Each of a racing quadcopter's four arms carries one motor, and it is the piece that breaks in crashes, so it is sold as a cheap spare and one shape must serve all four mirrored corners. Measured from the body's centre along the arm, the motor's axis is at 110 mm, with M3 screws on any circle from 16 to 19 mm and a shaft end to clear; two M3 screws, at 21.5 mm (2.1 mm to one side) and at 43.5 mm, clamp the arm between flat plates that end at 50 mm, the next arms begin at the body's centre lines, 50.5 degrees to that side and 39.5 to the other, and from 21.3 mm a block 29.4 mm wide straddles the first. The motor pulls up with 13 N, a foam foot is stuck underneath between 65 and 93 mm, and the yearly need is 4,000.

Because this is the spare that racers buy, I choose phenolic laminate, routed from 4 mm sheet. A flat piece with straight-through holes can be turned over, so one shape fits both hands.

The beam is 13 mm wide. At the outer screw hole the stress is 13 × 66.5 / (9.8 × 4² / 6) = 33 MPa, about a third of the laminate's strength. The free 60 mm bends 1.9 mm at full thrust; 3 mm sheet would bend 4.6 mm. Carbon sheet would be much stiffer but costs several times more.

The root widens toward the centre lines and stops 0.15 mm short of each, so neighbouring arms don't touch. It leaves 0.3 mm to the block. A window lightens it.

At the motor, four radial slots 3.2 mm wide accept every circle from 16 to 19 mm, round a 6.5 mm hole for the shaft end. The pad has one straight flank and one lobed flank.

The model, in OpenSCAD:

```openscad
// Arm.

$fn = 96;

ARM_T = 4;
M3_CLEAR = 3.2;
WHEELBASE = 220;
REACH = WHEELBASE / 2;
ARM_ANGLE = 50.5;  // from the body's axis
ARM_W = 13;
STACK = 30.5;  // the standard square of flight controllers
OUTER_SCREW_R = 43.5;
MOTOR_HOLE = 6.5;
MOTOR_PITCHES = [16, 19];  // M3 pattern of 22xx and 23xx motors
MOTOR_PAD = [
    [-13.7, -ARM_W / 2, 3], [-10, -10.6, 6], [9.3, -10.6, 7], [12.8, -6.3, 3], [15.6, -5, 1.5],
    [15.2, -1.3, 2], [11, 2.8, 4.5], [15.2, 8.5, 1.2], [12.5, 11.8, 1.5], [6.3, 9.1, 4.5],
    [0, 14.7, 4.8], [-6.8, 9.3, 4], [-11, 10.1, 1.5], [-13.7, ARM_W / 2, 3]
];
SEAM = 0.15;  // from each root to the centre lines
ROOT_WINDOW = [[3.3, 3.3, 1.5], [13, 3.3, 1.5], [13, 9, 1.5], [9.5, 16.5, 1.5], [3.3, 16.5, 1.5]];
WAIST_Y = 21.5;
WAIST_R = 10;
ARMPIT_R = 5;
FLARE_X = 24.6;
FLARE_TIP_X = 29.2;
ROOT_END_X = 21;
ROOT_END_R = 3;
BLOCK_GAP = 0.3;  // round the nose block, so that a front arm comes out past it
MAIN_W = 29.4;

function polar(radius, angle) = radius * [cos(angle), sin(angle)];

function unit(v) = v / norm(v);

// Corners [x, y, radius] turned about the origin.
function turned(corners, angle) =
    let (c = cos(angle), s = sin(angle))
    [for (p = corners) [p.x * c - p.y * s, p.x * s + p.y * c, p[2]]];

// Points of the arc that rounds corner p, between its neighbours a and b.
function rounded(a, p, b, r) =
    let (
        u = unit(a - p),
        v = unit(b - p),
        half = acos(u * v) / 2,
        centre = p + unit(u + v) * r / sin(half),
        first = p + u * r / tan(half) - centre,
        start = atan2(first.y, first.x),
        sweep = sign(cross(v, u)) * (180 - 2 * half),
        steps = max(1, ceil($fn * abs(sweep) / 360))
    )
    [for (i = [0:steps]) centre + polar(r, start + sweep * i / steps)];

// A face from corners [x, y, radius].
module outline(corners) {
    n = len(corners);
    pts = [for (c = corners) [c.x, c.y]];
    polygon([
        for (i = [0:n - 1])
            each rounded(pts[(i + n - 1) % n], pts[i], pts[(i + 1) % n], corners[i][2])
    ]);
}

// Where an edge of the arm, lying at ARM_ANGLE from the body's axis, reaches that x or y. side 1 is toward the waist.
function flank(side, x = undef, y = undef) =
    let (
        p = polar(side * ARM_W / 2, ARM_ANGLE + 90),
        d = polar(1, ARM_ANGLE),
        run = is_undef(y) ? (x - p.x) / d.x : (y - p.y) / d.y
    )
    p + run * d;

// From the end of an arm's root, round the horn that fills the armpit, to the arm's flank.
function flare() =
    let (y = MAIN_W / 2 + BLOCK_GAP, end = flank(-1, x = FLARE_X))
    [[ROOT_END_X, y, ROOT_END_R], [FLARE_TIP_X, y, 0.8], [end.x, end.y, ARMPIT_R]];

INNER_SCREW = [STACK / 2, STACK / 2];
OUTER_SCREW = polar(OUTER_SCREW_R, ARM_ANGLE);

waist = flank(1, y = WAIST_Y);
root = [
    [waist.x, waist.y, WAIST_R], [SEAM, WAIST_Y, 0.8], [SEAM, SEAM, 1], [ROOT_END_X, SEAM, 0.8],
    each flare()
];

module motor_holes() {
    circle(d = MOTOR_HOLE);
    for (angle = [45:90:315])
        rotate(angle)
            hull()
                for (pitch = MOTOR_PITCHES)
                    translate([pitch / 2, 0])
                        circle(d = M3_CLEAR);
}

module arm() {
    linear_extrude(ARM_T, center = true)
        difference() {
            outline([
                for (c = MOTOR_PAD) c + [REACH, 0, 0],
                each turned(root, -ARM_ANGLE)
            ]);
            translate([REACH, 0])
                motor_holes();
            rotate(-ARM_ANGLE) {
                outline(ROOT_WINDOW);
                for (screw = [INNER_SCREW, OUTER_SCREW])
                    translate(screw)
                        circle(d = M3_CLEAR);
            }
        }
}

arm();
```
